- The finger control for an ophthalmoscope's filters: three clicked positions, 3.5 mm apart.
- Datum: centre of the housing's slot, on the fixed face behind the slider.
- Housing: inner face 1.95 in front of the datum. The slot is 11.4 x 4.0 there, and its ends are the stops, out to 4.3 in front. The outer face is about 7 in front.
- A shelf 3.5 below carries the slider.
- It drives an 8-tooth gear, module 0.6, 25 degrees, axis 5.2 above.
- A sprung 2 mm ball, 4.8 to the right and 2.2 below, stands 0.55 out of the rear face and presses with 1.5 N.
- A finger may shove it with 30 N, sideways or straight in; normal use takes 4 N at most.
- Dimensions in mm. It must slide well on plastic. 50,000 a year.

Sliding on plastic and taking a knock both suit nylon, so this is one PA6 moulding: a toothed bar with a knob. The bar is 21 mm long and 1.7 mm thick, which leaves 0.25 mm of play between the two faces. Its lower edge runs on the shelf and its upper edge has stub teeth for the gear.

The knob is 4.2 mm wide, so it meets the slot's ends after 3.6 mm, just past the outer clicks. It stands over 1 mm out of the housing and has a grooved tip. A 30 N side shove at the tip acts up to 6.4 mm from where the stop bears: 190 N mm / 10 mm³ = 19 MPa, which nylon takes. The knob is cored from behind, to 1.2 mm walls, against sink marks.

Three upright grooves in the back, 3.5 mm apart with 35 degree flanks, catch the ball. Pushed straight in, the bar backs onto the fixed face.

The model, in OpenSCAD:

```openscad
/*
Slider, seen from the front: x points right, y up and z forward.

The origin is on the bar's back, 0.1 in front of the brief's datum.
Names in _Y and _Z are places in the whole head, where y points back and z up.
*/

$fn = 96;

THIN = 1.2;
DRAFT = 0.6;
PLAY = 0.2;
SLOT_Z = 46.6;
RIB_DEPTH = 0.25;
BALL_D = 2;
NOTCH = 0.45;
NOTCH_SLOPE = 35;
NOTCH_DEPTH = NOTCH + BALL_D / 2 * (1 / cos(NOTCH_SLOPE) - 1);
NOTCH_HALF = NOTCH_DEPTH / tan(NOTCH_SLOPE);
MODULE = 0.6;
PRESSURE = 25;
SMALL_TEETH = 8;
BACKLASH = 0.08;
ADDENDUM = 0.8 * MODULE;
TIP_ROOM = 0.25 * MODULE;
PITCH = PI * MODULE;
SMALL_R = MODULE * SMALL_TEETH / 2;
GEAR_Z = 51.8;
THROW = 3.5;
SLIDER_L = 21;
SLIDER_T = 1.7;
SHELF_Z = 43.1;
BALL_X = 4.8;
KNOB_W = 4.2;
KNOB_H = 3.7;
KNOB_Y = -15;
KNOB_RIBS = 5;
KNOB_R = 0.2;
CORE_DRAFT = 1;
FRAME_Y = -5.5;
SLIDER_Y = FRAME_Y - THIN - PLAY / 2;
eps = 0.01;

// The gaps of a rack whose teeth point up from the pitch line y = 0.
function rack_gaps(count) =
    let (
        depth = MODULE + TIP_ROOM,
        half = (PITCH + BACKLASH) / 4,
        root = half - depth * tan(PRESSURE),
        tip = half + ADDENDUM * tan(PRESSURE)
    )
    [
        for (i = [0 : count - 1])
            let (x = (i - (count - 1) / 2) * PITCH)
            each [[x - tip, ADDENDUM], [x - root, -depth], [x + root, -depth], [x + tip, ADDENDUM]]
    ];

foot = SHELF_Z - SLOT_Z;
pitch_line = GEAR_Z - SMALL_R - SLOT_Z;

// toothed bar
module bar() {
    outline = [
        [-SLIDER_L / 2, foot],
        [-SLIDER_L / 2, pitch_line + ADDENDUM],
        for (p = rack_gaps(7)) [p[0], pitch_line + p[1]],
        [SLIDER_L / 2, pitch_line + ADDENDUM],
        [SLIDER_L / 2, foot]
    ];
    linear_extrude(SLIDER_T) polygon(outline);
}

module knob() {
    h = SLIDER_Y - SLIDER_T - KNOB_Y;
    hull()
        for (x = [-1, 1], y = [-1, 1])
            translate([x * (KNOB_W / 2 - KNOB_R), y * (KNOB_H / 2 - KNOB_R), SLIDER_T - eps])
                cylinder(h = h + eps, r1 = KNOB_R + eps * tan(DRAFT), r2 = KNOB_R - h * tan(DRAFT));
}

module ribs() {
    for (i = [0 : KNOB_RIBS - 2])
        translate([(i - (KNOB_RIBS - 2) / 2) * KNOB_W / KNOB_RIBS, 0, SLIDER_Y - KNOB_Y])
            rotate([90, 0, 0])
                cylinder(h = 2 * SLIDER_L, r = RIB_DEPTH, center = true, $fn = 4);
}

// detent grooves
groove_h = NOTCH_DEPTH * 3 / 4;

module grooves() {
    top = NOTCH_HALF - groove_h / tan(NOTCH_SLOPE);
    for (i = [-1, 0, 1])
        translate([BALL_X + i * THROW, 0, 0])
            rotate([90, 0, 0])
                linear_extrude(2 * SLIDER_L, center = true)
                    polygon([
                        [-NOTCH_HALF, -eps], [NOTCH_HALF, -eps], [NOTCH_HALF, 0],
                        [top, groove_h], [-top, groove_h], [-NOTCH_HALF, 0]
                    ]);
}

// the knob is cored from behind
module core() {
    h = SLIDER_Y - KNOB_Y - 2;
    size = [KNOB_W - 2 * THIN, KNOB_H - 2 * THIN];
    grow = 2 * eps * tan(CORE_DRAFT);
    shrink = 2 * h * tan(CORE_DRAFT);
    bottom = [size[0] + grow, size[1] + grow];
    top = [size[0] - shrink, size[1] - shrink];
    translate([0, 0, -eps])
        linear_extrude(h + eps, scale = [top[0] / bottom[0], top[1] / bottom[1]])
            square(bottom, center = true);
}

difference() {
    union() {
        bar();
        knob();
    }
    ribs();
    grooves();
    core();
}
```
